A gas spring balances the outer door of a glovebox's airlock, and this part holds the spring's upper pin on top of an upright post, a stainless square tube of 40 x 40 x 2 mm. The pin is a round bar 20 mm across and 68 mm long that lies level and points away from the box, with its axis 20 mm above the post's top and its inner end 20 mm outboard of the post's axis. The spring pushes with 300 N, within 16° of straight up, 94 mm outboard of the post's axis, in ordinary room air; 60 are needed a year.

The pin begins where the post's outer face ends, so its holder has to overhang. A 60 mm length of 40 mm square bar covers the post's top and reaches 20 mm beyond it. Lying on the post, the bar has its own axis at the 20 mm height that the pin needs.

The socket is 20.1 mm across and 20 mm deep, and lies wholly in the overhang. Its flat floor sets how far the pin stands out, without a jig. The spring acts 54 mm beyond the head's face, so the socket takes 300 N x 54 mm = 16 N m; a 2 mm tube wall would give the pin almost no length to resist that. About 10 mm of metal remains round the pin.

The bar is 304, to weld to post and pin, and is sawn and milled for the socket. It is powder coated only after welding, as a coat would spoil the welds and close the socket's 0.1 mm of play.

CAD program (OpenSCAD, mm):

```openscad
// Post head, drawn on end: z runs along the pin's axis, level and away from the box once fitted.
// z = 0 is the bar's inner end, flush with the post's inner face and 20 mm inboard of the post's axis.

$fn = 96;

TUBE = 40;
BOX_L = 1800;
PANEL_X = BOX_L / 2;  // inner face of an end panel
LOCK_X = 860;
LOCK_L = 600;
PIN_ROOT = PANEL_X - LOCK_X;  // from the face on which the outer door shuts, back to the pin's inner end
POST_X = 1400;
POST_HEAD_L = 60;
POST_HEAD_FLOOR = LOCK_X + LOCK_L - PIN_ROOT - (POST_X - TUBE / 2);

module rod(d, length) {
    cylinder(d = d, h = length);
}

module slab(length, width, radius, height) {
    linear_extrude(height)
        offset(r = radius)
            square([length - 2 * radius, width - 2 * radius], center = true);
}

difference() {
    slab(TUBE, TUBE, 1, POST_HEAD_L);
    translate([0, 0, POST_HEAD_FLOOR])
        rod(20.1, POST_HEAD_L);
}
```
